- The fixed part of a small brushless motor: it carries the bearings and stator, and bolts to a 3 mm frame plate.
- Datum: the plate's top face on the motor's axis; x points along the arm to the aircraft's centre.
- Plate: M3 screws from below at (±9.5, 0) and (0, ±8), reaching z 3. It has 5 mm air holes 8.5 mm out, midway between them.
- Bearings, 8 mm outside and 3 mm wide: z 0.2 to 3.2 and z 7.9 to 10.9.
- Shaft: 3 mm, a push fit in both bearings, with a clip under the lower one and a shoulder on top of the upper one. The clip turns in a 7 mm hole in the plate, on the motor's axis.
- Stator: bore 10.05 mm, 3.85 mm high, standing at z 7.5. Its wires hang down to z 5.6.
- Three 1.7 mm leads go out toward +x, about 5 mm to the -y side.
- The rotor, 27.5 mm across, turns above z 6.8.
- Loads: 4.7 N thrust upward, 0.06 N m, hard landings downward.
- The winding needs cooling air.
- 2,400 a year.

Bearing seats and a stator seat on one axis call for a lathe. The base is turned from 6061-T6 bar; the recess, windows and holes are then milled.

Both bearings sit in 7.99 mm seats, the lower one in the floor and the upper one in a 10 mm tube with 1 mm of wall. Between them the bore narrows to 6.8 mm. Thrust pushes the lower bearing up against this shoulder, and a landing pushes the upper one down on it, so neither load has to be held by the press fit. A step 11.4 mm across sets the stator at z 7.5.

The floor is 3.5 mm thick, which gives the screws 3 mm of thread. The skirt ends at z 6.2, 0.6 mm under the rotor.

Four windows between the screws cut through floor and skirt up to z 5, leaving a 1.2 mm rim. They lie over the plate's air holes, and one lets the leads out.

The part in build123d (millimetres):

```python
"""Motor base."""

from build123d import *

ON = (Align.CENTER, Align.CENTER, Align.MIN)
FOOT_LONG, FOOT_SHORT = 19, 16  # standard 16 x 19 M3 motor foot
MOTOR_D = 27.5
BASE_H, BASE_FLOOR, BASE_EDGE, SKIRT_ID, WINDOW_H = 6.2, 3.5, 1, 25, 5
WINDOW = [(16, -1), (6.2, -3.2), (3.4, -6.2), (12, -10.8)]
WINDOW_R = 1.6
TUBE_D, TUBE_TOP, SEAT_D = 10, 11.7, 11.4
BEARING_D = 8
BEARING_W = 3
SHOULDER_D = 6.8
BEARING_SEAT_D = BEARING_D - 0.01  # N7 for the outer rings
LOWER_BEARING_Z, UPPER_BEARING_Z = 0.2, 7.9
LEAD_IN = 0.3
STATOR_Z = 7.5


def turned(*points):
    """A section (radius, height) in the XZ plane, to revolve about Z."""
    with BuildSketch(Plane.XZ) as section:
        Polygon(*points, align=None)
    return section.sketch


FOOT_HOLES = [(FOOT_LONG / 2, 0), (0, FOOT_SHORT / 2), (-FOOT_LONG / 2, 0), (0, -FOOT_SHORT / 2)]


def base_section():
    """The base as it comes off the lathe, with its two bearing seats."""
    r, seat, shoulder, stem = MOTOR_D / 2, BEARING_SEAT_D / 2, SHOULDER_D / 2, TUBE_D / 2
    lower = LOWER_BEARING_Z + BEARING_W
    return turned((seat + LEAD_IN, 0), (r - BASE_EDGE, 0), (r, BASE_EDGE), (r, BASE_H), (SEAT_D / 2, BASE_H), (SEAT_D / 2, STATOR_Z), (stem, STATOR_Z),
                  (stem, TUBE_TOP - LEAD_IN), (stem - LEAD_IN, TUBE_TOP), (seat + LEAD_IN, TUBE_TOP), (seat, TUBE_TOP - LEAD_IN), (seat, UPPER_BEARING_Z),
                  (shoulder, UPPER_BEARING_Z), (shoulder, lower), (seat, lower), (seat, LEAD_IN))


def base_window():
    with BuildSketch() as window:
        Polygon(*WINDOW, align=None)
        fillet(window.vertices().sort_by(Axis.X)[:2], WINDOW_R)
    return window.sketch


with BuildPart() as base:
    revolve(base_section(), Axis.Z)
    with BuildSketch(Plane.XY.offset(BASE_FLOOR)):
        Circle(SKIRT_ID / 2)
        Circle(SEAT_D / 2, mode=Mode.SUBTRACT)
    extrude(amount=BASE_H, mode=Mode.SUBTRACT)
    with BuildSketch():
        with PolarLocations(0, 4):
            add(base_window())
    extrude(amount=WINDOW_H, mode=Mode.SUBTRACT)
    with Locations(*FOOT_HOLES):
        Cylinder(1.5, BASE_FLOOR, align=ON, mode=Mode.SUBTRACT)

result = base.part
```
